Two wrist joints of a robot arm need a case, 2,000 a year in all. It holds one drive and carries the next on a side branch. Joint axis z, branch along x, z = 0 at the link below.

- **Own drive:** 70 mm flange, seating at z = 31.5; eight M3 threads on a 64 mm circle, 30° and 60° into each quarter; 3 mm dowel at −22.5°. Behind it, a 56.5 mm motor and 60 mm board, up to z = 95.5.
- **Mouth:** seal 74 mm outside, from z = 0.7 to 3.7.
- **Next drive:** face at x = 49, centred on z = 53; 52 mm pilot; six M3 screws reaching in 6 mm on a 64 mm circle, the first 15° from −y toward the mouth; 3 mm dowel 22.5° from −y toward the cap.
- **Cap:** 79 mm, at z = 97.5; four M3 screws on a 71 mm circle at 45°.

Leads pass from cap to branch. Peak torque 36 N m; knocks and splashes.

The branch room widens behind the face that carries the next drive, so no steel core can be drawn out of it. I cast the tee in A356 in a metal die with a sand core, have it solution treated and aged to T6, then machine the seats.

The barrel is 79 mm across with a 3.2 mm wall. That leaves 8 mm beside the motor for the leads. A 5 mm ledge takes the drive's flange on one side and its screw heads on the other, so this drive is tightened from the cap end. The mouth keeps 2.5 mm of wall round the seal.

The branch ends in a 9 mm web, which holds blind threads 6.8 mm deep without breaking through. Six screws at 1.5 N m clamp with 15 kN, and friction carries 15,000 × 0.12 × 0.032 = 58 N m against the 36 N m peak.

Four lugs, 12 mm long, take the cap screws, and a 6 mm blend joins branch and barrel.

CAD program (FreeCAD, mm):

```python
"""Wrist housing."""

import FreeCAD as App
import Part
from FreeCAD import Vector

LEAD_IN = 0.5
EDGE = 0.3
PITCH = {3: 0.5}
CLEAR = {3: 3.4}
PIN_SLIP = 3.1
PIN_HOLE = 5.5
SEAM = 0.5  # gap of a turning seam
MARK_D, MARK_DEPTH, MARK_LENGTH = 2, 0.5, 3.5  # zero marks
SPOT = 1  # depth of a spot face in a cast surface
OVERRUN = 12  # outer bodies and cores run this far past the faces that trim them
BARREL_WALL = 3.2
BRANCH_WALL = 4
WEB = 9
GEAR_Z = 4.5
FLANGE_THREAD = 6.8
SEAM_SEAL_WALL, SEAM_SEAL_W, SEAM_SEAL_Z, MOUTH_RELIEF, MOUTH_Z = 2, 3, 0.7, 0.6, 8  # lip seal in a housing's mouth, and the room for the flange behind it
GEAR_SPOT_D, GEAR_PIN_ANGLE, MOTOR_FLANGE_T = 6, -22.5, 4.5
CAP_SCREWS = 4
LUG_LENGTH, CAP_THREAD = 12, 7.5

# Heights run along the joint's axis, from the face of the link that carries its output toward its cap.
d = 79  # housing
length = 97.5  # to the seat of the cap
branch_z = 53
branch_x = 49  # from the axis to the face of the branch
blend = 6
disc_d = 61.5  # centre of the cap
cap_pcd = 71
gear_d = 70  # flange of the strain wave gear
gear_pcd = 64
gear_bolt_angles = (30, 60)  # on the gear's circle, in each quarter, from the branch: M3 screws that hold the drive in its housing
flange_bolt_angles = (15, 75, 135, 195, 255, 315)
spline_d = 52  # circular spline
spline_t = 7
race_t = 13  # crossed roller bearing
hat_t = 2.5  # flange of the flexspline
ledge_t = 5  # the ledge in the housing that the drive is screwed to
stator_d = 50

tube_d = d - 0.4  # branches and link tubes are as thick as the barrels; 0.2 a side is left for the blend to run out
room_d = d - 2 * BARREL_WALL
motor_d = stator_d + 6.5
ledge_d = motor_d + 0.5
pilot_d = spline_d
seam_seal_d = gear_d + 2 * SEAM_SEAL_WALL
# the stack, from the output to the cap
race_z = GEAR_Z + spline_t
hat_z = race_z + race_t
motor_z = hat_z + hat_t
ledge_z = motor_z + MOTOR_FLANGE_T
ledge_top = ledge_z + ledge_t

ORIGIN = Vector(0, 0, 0)
X_AXIS, Y_AXIS, Z_AXIS = Vector(1, 0, 0), Vector(0, 1, 0), Vector(0, 0, 1)


def turn(*corners):
    """Revolves a half section about z. Corners are (diameter, z)."""
    points = [Vector(diameter / 2, 0, z) for diameter, z in corners]
    half = Part.Face(Part.makePolygon(points + points[:1]))
    return half.revolve(ORIGIN, Z_AXIS, 360)


def at_angles(pcd, angles, z=0.0):
    places = []
    for angle in angles:
        rotation = App.Rotation(Z_AXIS, angle)
        places.append(App.Placement(rotation.multVec(Vector(pcd / 2, 0, z)), rotation))
    return places


def drill(shape, places, diameter, depth):
    """Holes that go down from their places."""
    holes = []
    for place in places:
        hole = Part.makeCylinder(diameter / 2, depth)
        hole.Placement = place * App.Placement(Vector(0, 0, -depth), App.Rotation())
        holes.append(hole)
    return shape.cut(holes)


def tap(shape, places, diameter, depth):
    """Blind threads; the tap drill runs on for two pitches."""
    shape = drill(shape, places, diameter, depth)
    return drill(shape, places, diameter - PITCH[diameter], depth + 2 * PITCH[diameter])


def bore(shape, place, diameter, depth):
    """A pilot bore with its lead-in."""
    shape = drill(shape, [place], diameter, depth)
    lead_in = Part.makeCone(diameter / 2, diameter / 2 + LEAD_IN, LEAD_IN)
    lead_in.Placement = place * App.Placement(Vector(0, 0, -LEAD_IN), App.Rotation())
    return shape.cut(lead_in)


def zero_marks(shape, face, diameter):
    places = [face * p for p in at_angles(diameter + MARK_D - 2 * MARK_DEPTH, (0, 180))]
    return drill(shape, places, MARK_D, MARK_LENGTH)


def in_quarters(angles):
    return [quarter + angle for quarter in range(0, 360, 90) for angle in angles]


def gear_bolts(z=0.0):
    return at_angles(gear_pcd, in_quarters(gear_bolt_angles), z)


def flange_bolts(z=0.0):
    return at_angles(gear_pcd, flange_bolt_angles, z)


def gear_pin(z=0.0):
    """On the gear's circle: the dowel of the motor flange, and that of the output flange."""
    return at_angles(gear_pcd, [GEAR_PIN_ANGLE], z)


def cap_screws(z=0.0):
    return at_angles(cap_pcd, in_quarters([45]), z)


def output_seat(shape, face, diameter, depth=WEB + SPOT):
    """What a link gives the output of a drive: pilot bore, blind threads, dowel hole and zero marks."""
    shape = bore(shape, face, pilot_d, depth)
    shape = tap(shape, [face * p for p in flange_bolts()], 3, FLANGE_THREAD)
    shape = drill(shape, [face * p for p in gear_pin()], PIN_SLIP, PIN_HOLE)
    return zero_marks(shape, face, diameter)


def branch_cylinder(radius, reach):
    cylinder = Part.makeCylinder(radius, reach)
    cylinder.Placement = App.Placement(Vector(0, 0, branch_z), App.Rotation(Y_AXIS, 90))
    return cylinder


def tee():
    """The outside of a housing before its three ends are faced."""
    barrel = Part.makeCylinder(d / 2, length + 2 * OVERRUN)
    barrel.Placement = App.Placement(Vector(0, 0, -OVERRUN), App.Rotation(Z_AXIS, 180))
    body = barrel.fuse(branch_cylinder(tube_d / 2, branch_x + OVERRUN))
    return body.makeFillet(blend, [e for e in body.Edges if isinstance(e.Curve, Part.BSplineCurve)])


def housing_core():
    """The cored room of a housing: motor room with four lugs for the cap, and the branch behind its web"""
    floor, top = ledge_top + SPOT, length + OVERRUN

    branch_end = branch_x - WEB
    branch = branch_cylinder(tube_d / 2 - BRANCH_WALL, branch_end)
    branch = branch.common(Part.makeBox(2 * d, 2 * d, top - floor, Vector(-d, -d, floor)))
    branch = branch.makeFillet(1.5, [e for e in branch.Edges if e.CenterOfMass.x > branch_end - 0.01])

    room = Part.makeCylinder(room_d / 2, top - floor, Vector(0, 0, floor))
    room = room.makeFillet(1.5, [e for e in room.Edges if e.CenterOfMass.z < floor + 0.01])
    core = room.fuse(branch).removeSplitter()

    lug_z = length - LUG_LENGTH
    lug_r = (cap_pcd - disc_d) / 2
    inner, outer = cap_pcd / 2, cap_pcd / 2 + 8
    a, b = Vector(inner, -lug_r, lug_z), Vector(outer, -lug_r, lug_z)
    c, e = Vector(outer, lug_r, lug_z), Vector(inner, lug_r, lug_z)
    outline = Part.Wire([
        Part.LineSegment(a, b).toShape(),
        Part.LineSegment(b, c).toShape(),
        Part.LineSegment(c, e).toShape(),
        Part.Arc(e, Vector(inner - lug_r, 0, lug_z), a).toShape(),
    ])
    lug = Part.Face(outline).extrude(Vector(0, 0, LUG_LENGTH + OVERRUN))
    return core.cut([lug.rotated(ORIGIN, Z_AXIS, 45 + i * 360 / CAP_SCREWS) for i in range(CAP_SCREWS)])


part = tee().common(Part.makeBox(2 * d, 2 * d, length - SEAM, Vector(branch_x - 2 * d, -d, SEAM)))
part = part.cut(housing_core())

# seats of the seam seal, the gear and the motor flange, each with its lead-in
seal_top, relief_d = SEAM_SEAL_Z + SEAM_SEAL_W, gear_d + 2 * MOUTH_RELIEF
part = part.cut(turn(
    (0, SEAM), (seam_seal_d + 2 * EDGE, SEAM), (seam_seal_d, SEAM + EDGE), (seam_seal_d, seal_top), (relief_d, seal_top), (relief_d, MOUTH_Z),
    (gear_d, MOUTH_Z + MOUTH_RELIEF), (gear_d, ledge_z), (ledge_d, ledge_z), (ledge_d, ledge_top + 1), (0, ledge_top + 1)))
part = drill(part, gear_bolts(ledge_top + 3), GEAR_SPOT_D, 3)
part = drill(part, gear_bolts(ledge_top), CLEAR[3], ledge_t)
part = drill(part, gear_pin(ledge_z + 3.5), PIN_SLIP, 3.5)
part = tap(part, cap_screws(length), 3, CAP_THREAD)
part = zero_marks(part, App.Placement(Vector(0, 0, SEAM + MARK_LENGTH), App.Rotation()), d)

# The face of the branch that takes the next drive: its z points out of the branch, its x toward -y.
output_seam = App.Placement(
    Vector(branch_x, 0, branch_z),
    App.Rotation(Vector(0, -1, 0), Vector(0, 0, -1), X_AXIS))
part = output_seat(part, output_seam, tube_d)

result = part
Part.show(result)
```
